- Main floor of a quadcopter body. It clamps four 7 mm thick arm roots from above and carries the electronics and camera.
- Datum: centre of the four rotors; x to the side, nose toward -y; mm.
- M3 screws pass through into posts at (±16, -151), (±25.5, -66), (±24, 11), (±16, 84), and into spacers at (±15.25, 35.75) and (±15.25, 66.25).
- M3 screws from below need a thread here at (±28, -48.5), (±13, -1), (±15.25, -42.75) and (±15.25, -12.25). The last four run on upward to hold circuit boards.
- Two 2.5 mm locating pins at (0, -44.5) and (0, -10.5).
- Camera side plates stand in it on tabs 2.5 x 10 mm, long in y, centred at (±10.75, -134) and (±10.75, -87).
- Each front arm brings 6.6 N m of bending, each rear arm 7.9 N m. A second 3 mm laminate plate clamps the roots from below, on the same screws, and shares this bending.
- Dry outdoor use; low mass and cost matter. 3,000 a year.

Everything here is a flat pattern of holes, so I rout the plate from 3 mm phenolic laminate, which is cheap and light. The outline runs round the screw places with 5 to 5.5 mm of edge radius and draws in between them: 245 mm long and 67 mm at its widest.

The eight threaded places get 4.2 mm holes for knurled steel press nuts, because a thread cut in 3 mm of laminate would strip. Plain screw holes are 3.2 mm and pin holes 2.6 mm.

The camera tabs stand in slots of 2.85 x 10.05 mm. Laminate sheet sold as 2.5 mm can be 0.1 mm or more over, and such a tab would be at least 0.05 mm too thick for a slot of 2.55 mm; these slots take sheet up to 2.8 mm. The added 0.3 mm lies on the outer side, because the 19 mm camera between the plates sets their inner faces. The inner flanks, 0.025 mm from the tabs, keep the pair from shifting sideways whatever the sheet's thickness. A round cutter cannot leave square corners, so reliefs beside each corner let the tab bear on its ends and inner flank.

An 11 x 46 mm window in the nose and a 16 x 20 mm one between the spacers take out weight. The arm moments leave this plate little margin, so it needs a load test at full thrust.

CAD program (FreeCAD, mm):

```python
"""Middle plate."""

import math
import FreeCAD as App
import Part
from FreeCAD import Vector

FLOOR_T = 3
CHEEK_T = 2.5
M3_CLEAR = 3.2
PRESS_NUT_HOLE = 4.2
NOSE_POST, FRONT_POST, REAR_POST, TAIL_POST = (16, -151), (25.5, -66), (24, 11), (16, 84)
STACK_Y, STACK_PITCH = -27.5, 30.5  # the standard 30.5 mm board pattern
VTX_Y = 51
STACK_FRONT, STACK_REAR = [(STACK_PITCH / 2, STACK_Y + s * STACK_PITCH / 2) for s in (-1, 1)]
VTX_FRONT, VTX_REAR = [(STACK_PITCH / 2, VTX_Y + s * STACK_PITCH / 2) for s in (-1, 1)]
FRONT_NUT, REAR_NUT = (28, -48.5), (13, -1)
PIN_CLEAR = 2.6
PIN_PITCH = 34
KEY_PINS = [(0, STACK_Y + s * PIN_PITCH / 2) for s in (-1, 1)]
CAMERA_W = 19
CHEEK_X = CAMERA_W / 2 + CHEEK_T / 2
CHEEK_TABS = (-134, -87)
CHEEK_TAB_L = 10
TAB_PLAY = 0.05
SHEET_OVER = 0.3  # the most that the camera plates' sheet may exceed its nominal thickness; it grows outward from the camera
RELIEF_R = 1.05


def both(*points):
    """Places on the +x side with their mirror images."""
    return [(side * x, y) for x, y in points for side in (1, -1)]


def mirrored(half):
    """A whole outline from its +x half, listed from nose to tail."""
    return half + [(-x, *rest) for x, *rest in reversed(half) if x]


def belt(circles):
    """The face inside a taut line that runs anticlockwise round circles (x, y, r); a negative r is a hollow of the outline."""
    following = circles[1:] + circles[:1]
    runs = []
    for (x0, y0, r0), (x1, y1, r1) in zip(circles, following):
        heading = math.atan2(y1 - y0, x1 - x0) - math.asin((r1 - r0) / math.hypot(x1 - x0, y1 - y0))
        way, out = Vector(math.cos(heading), math.sin(heading), 0), Vector(math.sin(heading), -math.cos(heading), 0)
        runs.append((Vector(x0, y0, 0) + out * r0, Vector(x1, y1, 0) + out * r1, way))
    edges = []
    for (start, end, way), (onward, _, next_way), (x, y, r) in zip(runs, runs[1:] + runs[:1], following):
        middle = Vector(x, y, 0) + (way - next_way).normalize() * abs(r)
        edges += [Part.LineSegment(start, end).toShape(), Part.Arc(end, middle, onward).toShape()]
    return Part.Face(Part.Wire(edges))


def holes(places, diameter):
    """Cutters for round holes."""
    return [Part.makeCylinder(diameter / 2, FLOOR_T, Vector(x, y, 0)) for x, y in places]


def tab_slot():
    """A camera plate's tab bears on its ends and inner flank; the cutter's reliefs lie beside its corners."""
    width, length = CHEEK_T + SHEET_OVER + TAB_PLAY, CHEEK_TAB_L + TAB_PLAY
    x, y = width / 2, length / 2
    edges = []
    for s in (1, -1):
        a, b, c, d, e, f, g = [Vector(s * px, s * py, 0) for px, py in (
            (x, -y), (x + RELIEF_R, -y + RELIEF_R), (x, -y + 2 * RELIEF_R),
            (x, y - 2 * RELIEF_R), (x + RELIEF_R, y - RELIEF_R), (x, y), (-x, y))]
        edges += [Part.Arc(a, b, c).toShape(), Part.LineSegment(c, d).toShape(),
                  Part.Arc(d, e, f).toShape(), Part.LineSegment(f, g).toShape()]
    return Part.Face(Part.Wire(edges))


up = Vector(0, 0, FLOOR_T)
plate = belt(mirrored([
    (0, -171, -17), (*NOSE_POST, 5), (35.5, -128, -20), (27.5, -84, -12), (*FRONT_POST, 5.5), (*FRONT_NUT, 5.5), (57, -20, -30),
    (*REAR_POST, 5.5), (27, 25, -8), (*VTX_FRONT, 5), (28, VTX_Y, -11), (*VTX_REAR, 5), (24, 75.5, -6), (*TAIL_POST, 5), (0, 103, -18)])).extrude(up)

# lightening windows
cutters = [
    belt([(0, -114 - 17.5, 5.5), (0, -114 + 17.5, 5.5)]).extrude(up),
    belt([(3, VTX_Y - 5, 5), (3, VTX_Y + 5, 5), (-3, VTX_Y + 5, 5), (-3, VTX_Y - 5, 5)]).extrude(up),
]
for x, y in both(*[(CHEEK_X + SHEET_OVER / 2, y) for y in CHEEK_TABS]):
    cutters.append(tab_slot().translated(Vector(x, y, 0)).extrude(up))
cutters += holes(KEY_PINS, PIN_CLEAR)
cutters += holes(both(NOSE_POST, FRONT_POST, REAR_POST, TAIL_POST, VTX_FRONT, VTX_REAR), M3_CLEAR)
cutters += holes(both(STACK_FRONT, STACK_REAR, FRONT_NUT, REAR_NUT), PRESS_NUT_HOLE)

result = plate.cut(cutters)
Part.show(result)
```
